Closes the top of a toy space station's fixed shaft and guides the ring that turns round it at 41 rpm. Heights count from the top of the free space above the ring's bearing, called 0.

- Shaft: steel hex, 3 mm across flats, pointed, ending at +1.3. It does not turn. A child pushes the part on by hand with 25 to 45 N.
- Bearing in the ring: bore 6.2, from -4.9 to -0.6, outside diameter 8.8.
- A tyre turns below, its top at -0.65, between 11.2 and 23.8 mm from the axis.
- A solar panel's flat underside passes at +7.5. Pressed down, it must be caught within 1 mm.
- Below +5, leads and clips circle outside a radius of 15.
- When the toy is lifted, its 6 g stand hangs from this part. Side load in running is under 1 N.
- Indoor use; 200,000 a year.

One ABS moulding can be bearing, cap and panel stop together. The journal is 6 mm across and 5 mm long, which leaves 0.2 mm of play in the bore. Above it the hub widens to 7.8 mm, so when the toy is lifted it lands on the bearing's end and carries the stand.

The hex socket is 3.1 mm across flats and 6.3 deep. The shaft slides in freely until three crush ribs, 2.3 mm long, grip it behind its point over the last 2 mm, so most of the push comes at the end. The shaft bottoms on the socket's floor, which sets the 0.6 mm gap over the bearing.

A 4 mm stud rises to 6.9 and meets a pressed panel after 0.6 mm. The disc is 28 mm across and 3 thick, hollowed from below to a 1.3 mm web so that it doesn't sink there. A solid stud would be three times as thick as the web, and would sink or hold a void. So it has a 1.6 mm hole from its top, 4 mm deep, which leaves a wall of 1.1 to 1.2 mm and 1.6 mm over the socket's floor. The hub, 2.3 mm thick, may still sink slightly round the stud's foot. The disc's edge has 40 notches, 0.6 mm deep. The tool parts under the rim.

The model, in CadQuery:

```python
"""Top disc."""

import math
import cadquery as cq

WALL, RIB = 1.3, 1.0
DRAFT = 1
CRUSH, SLIP = 0.08, 0.1  # a push fit is tight on three flats or on crush ribs, and clear elsewhere
CRUSH_RIB_D, CRUSH_LENGTH = 0.8, 2  # each push fit goes home with 25 to 45 N
LEAD_IN = 0.3
HEX_AF, HEX_LENGTH, HEX_Z, HEX_POINT = 3, 49, 8.5, 0.6
JOURNAL_D = 6
BEARING_D = 8.8
DISC_Z, DISC_D, DISC_H, DISC_NOTCHES, DISC_NOTCH = 56.2, 28, 3, 40, (1.2, 0.9)
DISC_JOURNAL, DISC_STUD = 5, (4, 3.9)  # the stud catches the panel when it is pressed down
STUD_HOLE = (1.6, 4)  # diameter, depth from the stud's top; keeps the stud from sinking


def hexagon(across_flats, z):
    return cq.Workplane("XY", origin=(0, 0, z)).polygon(6, across_flats / math.cos(math.radians(30)))


def hex_socket(mouth, floor, taper):
    """The flats carry the torque, and three ribs keep the hex shaft on the floor."""
    depth = floor - mouth
    mouth_af = HEX_AF + SLIP + 2 * depth * math.tan(math.radians(taper))
    rib_length = CRUSH_LENGTH + HEX_POINT / 2
    ribs = (
        cq.Workplane("XY", origin=(0, 0, floor - rib_length))
        .polarArray(HEX_AF / 2 + (CRUSH_RIB_D - CRUSH) / 2, 30, 360, 3)
        .circle(CRUSH_RIB_D / 2)
        .extrude(rib_length)
    )
    lead_in = hexagon(HEX_AF + SLIP + 2 * LEAD_IN, mouth).extrude(LEAD_IN + SLIP, taper=45)
    return hexagon(mouth_af, mouth).extrude(depth, taper=taper).union(lead_in).cut(ribs)


disc = (
    cq.Workplane("XY")
    .circle(DISC_D / 2)
    .extrude(DISC_H)
    .polarArray(DISC_D / 2, 0, 360, DISC_NOTCHES)
    .rect(*DISC_NOTCH)
    .cutBlind(DISC_H)
)

# the hollow underneath, between the rim and the hub
hollow_r, hub_r, hollow_h = DISC_D / 2 - DISC_NOTCH[0] / 2 - WALL, (BEARING_D - RIB) / 2, DISC_H - WALL
slope = hollow_h * math.tan(math.radians(DRAFT))
hollow = (
    cq.Workplane("XZ")
    .polyline([(hub_r, 0), (hollow_r, 0), (hollow_r - slope, hollow_h), (hub_r + slope, hollow_h)])
    .close()
    .revolve(360, (0, 0, 0), (0, 1, 0))
)

journal = (
    cq.Workplane("XY")
    .circle(JOURNAL_D / 2)
    .extrude(-DISC_JOURNAL)
    .faces("<Z")
    .edges()
    .chamfer(LEAD_IN)
)

stud = (
    cq.Workplane("XY", origin=(0, 0, DISC_H))
    .circle(DISC_STUD[0] / 2)
    .extrude(DISC_STUD[1], taper=DRAFT)
)
stud_hole = (
    cq.Workplane("XY", origin=(0, 0, DISC_H + DISC_STUD[1]))
    .circle(STUD_HOLE[0] / 2)
    .extrude(-STUD_HOLE[1], taper=DRAFT / 2)
)

result = (
    disc.cut(hollow)
    .union(journal)
    .union(stud)
    .cut(stud_hole)
    .cut(hex_socket(-DISC_JOURNAL, HEX_Z + HEX_LENGTH - DISC_Z, DRAFT / 2))
)
```
